A folding bellows closes the gap round our robot's lift frame. This part holds its upper collar to the frame and covers the space between them.

Take the plate's turning axis as datum, x to the rear, y to the right. The frame offers four M5 bosses on a 240 mm radius at 51, 132, -51 and -132 degrees. Inside them turn a toothed ring, 456 mm across, and a pinion, 81 mm across, at (240, -107). Both rise past your part. Close round both gears stands a wall of the frame, about 4.4 mm thick at its top and level with the bosses, so your part rests on it too.

The collar runs 10 to 22 mm outside a taut line round these circles: radius 238 at the datum, 30 at (-166, ±195), 35 at (175, ±218) and 50 at the pinion. It hangs by hook-and-loop tape, level with the boss tops. The lift plate turns 7 mm above the bosses. The only load is the fabric's pull. We build 1,200 robots a year.

With 7 mm under a turning plate, thickness decides. A sheet of 2 mm and an M5 button head of 2.75 leave 2.25 mm of air. A moulded ring would need thicker walls or ribs there, and a tool about 0.6 m across.

I cut it by laser from 5052 aluminium in one piece. The outer edge follows the collar's outer line, 22 mm outside the frame, so the tape has its full 12 mm of width.

The inner edge follows the gears: 3 mm clear of the ring's teeth, 2.5 mm clear of the pinion. Between the two edges the sheet is 29 mm wide at the front and much wider at the corners, where it closes the bays beside the round gear.

Four 6.6 mm holes leave the M5 screws some play. Black anodising keeps it unobtrusive under the plate.

The part in build123d (millimetres):

```python
"""Bellows ring."""

import functools
import math
from build123d import *

def sin(angle):
    return math.sin(math.radians(angle))


def cos(angle):
    return math.cos(math.radians(angle))


def polar(radius, angle, centre=(0, 0)):
    return (centre[0] + radius * cos(angle), centre[1] + radius * sin(angle))


SIDES = (-1, 1)  # left, right; the nose points to -x
CLEAR = {3: 3.4, 4: 4.5, 5: 5.5, 6: 6.6, 8: 9, 10: 11}
STROKE = 60
ARM = 80
SWING_LINK = 62
ARM_ANGLE = -math.degrees(math.asin(STROKE / 2 / ARM))
SHAFT_X, SHAFT_Z = {"front": -240, "rear": 105}, 135
LEVER_T = 20
BELL_Y = 185
BUSH_FLANGE = 1.5
SIDE_PLAY = 0.2
LINK_GAP = SIDE_PLAY + BUSH_FLANGE
REAR_LUG_T = 22
ARM_PIN = {end: polar(ARM, ARM_ANGLE, (x, SHAFT_Z)) for end, x in SHAFT_X.items()}
FRAME_PIN = (ARM_PIN["front"][0], ARM_PIN["front"][1] + SWING_LINK)
FRAME_R = 238
GUARD_T = 6
MODULE, RING_TEETH, PINION_TEETH, PINION_HEADING = 3, 150, 25, -24
PINION_AT = polar(MODULE * (RING_TEETH + PINION_TEETH) / 2, PINION_HEADING)
PINION_GUARD_R = 50
FRAME_LOBES = [((FRAME_PIN[0], s * (BELL_Y + LEVER_T / 2)), 30) for s in SIDES] + [((ARM_PIN["rear"][0] - 4, s * (BELL_Y + LEVER_T + LINK_GAP + REAR_LUG_T / 2)), 35) for s in SIDES]
BELLOWS_GAP = 10
BELLOWS_WIDE = 12
BELLOWS_RING_T = 2
BELLOWS_SCREWS = [polar(240, s * a) for a in (51, 132) for s in SIDES]
HANG = (Align.CENTER, Align.CENTER, Align.MAX)


def on_level(points, z):
    return [(x, y, z) for x, y in points]


def bore(d, depth, lead_in=0.0, mode=Mode.SUBTRACT):
    """A flat-bottomed hole down from each current location."""
    Cylinder(d / 2, depth, align=HANG, mode=mode)
    if lead_in:
        Cone(d / 2, d / 2 + lead_in, lead_in, align=HANG, mode=mode)


def lobe(a, ra, b, rb):
    """Two circles joined by their tangents."""
    heading = math.degrees(math.atan2(b[1] - a[1], b[0] - a[0]))
    spread = math.degrees(math.acos((ra - rb) / math.dist(a, b)))
    with BuildSketch() as shape:
        with BuildLine():
            Line(polar(ra, heading - spread, a), polar(rb, heading - spread, b))
            ThreePointArc(polar(rb, heading - spread, b), polar(rb, heading, b), polar(rb, heading + spread, b))
            Line(polar(rb, heading + spread, b), polar(ra, heading + spread, a))
            ThreePointArc(polar(ra, heading + spread, a), polar(ra, heading + 180, a), polar(ra, heading - spread, a))
        make_face()
    return shape.sketch


def band(circles):
    """Straight runs and arcs round circles (centre, radius), which are listed anticlockwise."""
    pairs = list(zip(circles, circles[1:] + circles[:1]))
    normals = [math.degrees(math.atan2(b[1] - a[1], b[0] - a[0]) - math.acos((ra - rb) / math.dist(a, b))) for (a, ra), (b, rb) in pairs]
    with BuildSketch() as shape:
        with BuildLine():
            for ((a, ra), (b, rb)), before, normal in zip(pairs, normals[-1:] + normals, normals):
                CenterArc(a, ra, before, (normal - before) % 360)
                Line(polar(ra, normal, a), polar(rb, normal, b))
        make_face()
    return shape.sketch


def frame_band(grow):
    """The lift frame's plan with its bays bridged."""
    front_left, front_right, rear_left, rear_right = FRAME_LOBES
    return band([(centre, radius + grow) for centre, radius in (rear_right, front_right, ((0, 0), FRAME_R), front_left, rear_left, (PINION_AT, PINION_GUARD_R))])


def bellows_ring_outline():
    outside, inside = frame_band(BELLOWS_GAP + BELLOWS_WIDE), guard_plan(GUARD_T - 1)
    with BuildSketch() as outline:
        add(outside)
        add(inside, mode=Mode.SUBTRACT)
    return outline.sketch


@functools.cache
def guard_plan(inset=0):
    """The wall round the slewing ring's teeth and the pinion."""
    with BuildSketch() as guard:
        Circle(FRAME_R - 2)
        add(lobe((PINION_AT[0] * 0.8, PINION_AT[1] * 0.8), PINION_GUARD_R - 0.5, PINION_AT, PINION_GUARD_R - 2))
        offset(amount=11)
        offset(amount=-11)
        if inset:
            offset(amount=-inset)
    return guard.sketch


with BuildPart() as ring:
    extrude(bellows_ring_outline(), amount=BELLOWS_RING_T, dir=(0, 0, 1))
    with Locations(*on_level(BELLOWS_SCREWS, BELLOWS_RING_T)):
        bore(CLEAR[6], BELLOWS_RING_T)

result = ring.part
```
